- Bottom of a welded electronics cabinet of 104 kg that rolls on four castors.
- Datum: cabinet centreline, and the front plane of its shell.
- Side panels: inner faces 567 mm apart, 753 mm deep. Each has a lip turned inward, 42 mm wide in front and 30 mm at the rear, measured from an outer width of 570 mm. Sheet 1.5 mm.
- The lower front door's foam seal lies on the frame formed by the front lips, so the frame must continue flush across the bottom. At the rear, a sill plate below the door continues the bottom's edge upward, flush between the lips.
- Castors: M10 stems, 238 mm either side of the centreline, 29 and 718 mm behind the front. Each passes through into a tapped steel bar lying inside.
- Dust must stay out. 100 a year.

The castor bars take the concentrated loads, so the floor can be the same 1.5 mm DC01 sheet as the shell. It is laser cut, folded, welded in, powder-coated and sealed; 100 a year pays for no press tool.

Front and rear edges fold into 25 mm lips, which stiffen the sheet. The front one completes the lower door's frame; the rear one meets the sill plate. The front lip is 486 mm long and the rear one 510, so each fits exactly between the side panels' lips, and the front seal meets one flush face.

Beside each lip the flat sheet runs on into the corner, behind the side panel's lip. A 1.5 mm relief separates it from the bend, so the fold does not tear. The corner ends 1.5 mm short of the side panel's lip, to clear that panel's own bend. Left open, the floor would therefore let dust in: each corner leaves a slot 1.5 mm wide, 40.5 mm long in front and 28.5 at the rear, besides the relief. So slots, reliefs and seams are filled with seam sealer after powder-coating; a bead of it bridges 1.5 mm. It is wiped flush where the front door's seal crosses a seam. Four 11 mm holes let the M10 stems through with 1 mm to spare, because the threads in the bars set the castors' positions.

The model, in CadQuery:

```python
"""Floor, drawn upside down: z = 0 is its underside, and in the cabinet the lips stand up. y = 0 lies 47 mm in front of the shell's front plane."""

import cadquery as cq

SIDES = (-1, 1)
CAB_W = 570
CAB_D = 800
SHEET, BEND_R = 1.5, 1.5
INNER_X = CAB_W / 2 - SHEET
SHELL_Y, FRONT_LIP, REAR_LIP, PAN_LIP = 47, 42, 30, 25
CASTOR_X = 238
CASTOR_Y = (76, 765)


def folded(edge, inward, half_width):
    """Lip turned down at y = edge, with its bend and a strip of the deck."""
    bend = SHEET + BEND_R
    return (
        cq.Workplane("YZ")
        .moveTo(edge, -PAN_LIP)
        .lineTo(edge, -bend)
        .tangentArcPoint((edge + inward * bend, 0), relative=False)
        .lineTo(edge + inward * 20, 0)
        .lineTo(edge + inward * 20, -SHEET)
        .lineTo(edge + inward * bend, -SHEET)
        .tangentArcPoint((edge + inward * SHEET, -bend), relative=False)
        .lineTo(edge + inward * SHEET, -PAN_LIP)
        .close()
        .extrude(half_width, both=True)
    )


def deck(rear):
    """Sheet between the sides, its face on z = 0, with a lip turned down at front and rear."""
    bend = SHEET + BEND_R
    # the corners end 1.5 mm short of the sides' lips, with a relief beside each bend; seam sealer, not drawn, fills both
    reliefs = [
        (s * (CAB_W / 2 - lip + SHEET / 2), y)
        for s in SIDES
        for lip, y in ((FRONT_LIP, SHELL_Y + 1.5 * bend), (REAR_LIP, rear - 1.5 * bend))
    ]
    return (
        cq.Workplane("XY")
        .moveTo(0, (SHELL_Y + rear) / 2)
        .rect(2 * INNER_X, rear - SHELL_Y - 2 * bend)
        .extrude(-SHEET)
        .pushPoints(reliefs)
        .rect(SHEET, bend)
        .cutThruAll()
        .union(folded(SHELL_Y, 1, CAB_W / 2 - FRONT_LIP))
        .union(folded(rear, -1, CAB_W / 2 - REAR_LIP))
    )


floor = (
    deck(CAB_D)
    .pushPoints([(s * CASTOR_X, y) for s in SIDES for y in CASTOR_Y])
    .hole(11)
)

result = floor
```
